A hydraulic cylinder helps a robot's shoulder by pulling on a crank. The rod joins its piston to the eye on the crank pin.

- Datum: the eye's centre. The eye's neck ends 78 mm from it and can take a joint up to 32 mm deep.
- The piston's near face is 447 mm away. A joint in it may be 24 mm deep but not go through, or oil would pass the seal.
- Eye and piston each have an M6 set screw from the side, which bears on the rod's end and locks the joint.
- The rod slides in a 28 mm bronze bush and a 28 mm oil seal. The bush's outer end comes as near as 136 mm and moves out to 353 mm.
- A rubber bellows is clamped on the rod from 79 to 90 mm.
- Pull: 18 to 22 kN in work, 37 kN when the safety disc bursts. It never pushes.
- It moves on every shoulder stroke, three shifts a day. Both joints must stay tight.
- Quantity: 1,000 a year.

The rod only pulls, so buckling doesn't matter; the end joints do. Both are M20 × 1.5 threads, 30 mm long at the eye and 22 mm at the piston, which suits its blind hole. Eye and piston are tightened against the rod's shoulders to 50 kN. That is over twice the working pull and still above 37 kN, so the joints don't open.

The weakest section is the 17.6 mm thread relief, with 243 mm² of area. It sees 50,000 / 243 = 206 MPa from tightening, which tempered 42CrMo4 carries with a wide margin.

Tightening needs a grip that never enters the seal. Two flats, 24 mm across, lie 94 to 114 mm from the eye's centre, between the bellows clamp and the nearest position of the bush.

The rod is turned from drawn bar, ground undersize, hard-chromed against wear, and ground again to 27.94 mm over the chrome to run in the 28 mm bush. The threads are masked.

The model, in FreeCAD:

```python
"""Piston rod. Piston and eye are tightened on its shoulders to 50 kN, over twice the pull, and locked by set screws."""

import math
import FreeCAD as App
import Part
from FreeCAD import Vector

LEAD_IN = 0.5
FINE_PITCH = {10: 1, 16: 1.5, 20: 1.5, 22: 1.5, 35: 1.5}
ROD_D = 28
CUFF_LONG = 11
ROD_REACH = 483
PISTON_LONG = 36


def revolved(profile):
    """A profile of (radius, z) revolved about the z axis."""
    points = [Vector(r, 0, z) for r, z in profile]
    section = Part.Face(Part.makePolygon(points + points[:1]))
    return section.revolve(Vector(0, 0, 0), Vector(0, 0, 1), 360)


def threaded(size, tip, shoulder):
    """An outside thread, with its relief at the shoulder."""
    pitch = FINE_PITCH[size]
    way = math.copysign(1, tip - shoulder)
    root = size / 2 - 0.8 * pitch
    relief = shoulder + way * 2 * pitch
    return [
        (size / 2 - LEAD_IN, tip),
        (size / 2, tip - way * LEAD_IN),
        (size / 2, relief),
        (root, relief),
        (root, shoulder),
    ]


def side_milled(way, z, depth):
    """The track of a 20 mm cutter, whose end mills the flat."""
    x = ROD_D / 2 - depth if way > 0 else -ROD_D / 2
    return Part.makeBox(depth, 44, 20, Vector(x, -22, z - 10))


EYE_NECK = 78
PISTON_SEAT, PISTON_THREAD = PISTON_LONG - ROD_REACH, 22

radius = (ROD_D - 0.06) / 2
piston_end = threaded(20, PISTON_SEAT - PISTON_THREAD, PISTON_SEAT)
eye_end = threaded(20, 30 - EYE_NECK, -EYE_NECK)
body = [
    (radius - LEAD_IN, PISTON_SEAT),
    (radius, PISTON_SEAT + LEAD_IN),
    (radius, -EYE_NECK - LEAD_IN),
    (radius - LEAD_IN, -EYE_NECK),
]
rod = revolved(
    [(0, PISTON_SEAT - PISTON_THREAD)] + piston_end + body + eye_end[::-1] + [(0, 30 - EYE_NECK)]
)

for way in (1, -1):  # 24 across flats
    rod = rod.cut(side_milled(way, -EYE_NECK - CUFF_LONG - 15, 2))

result = rod
Part.show(result)
```
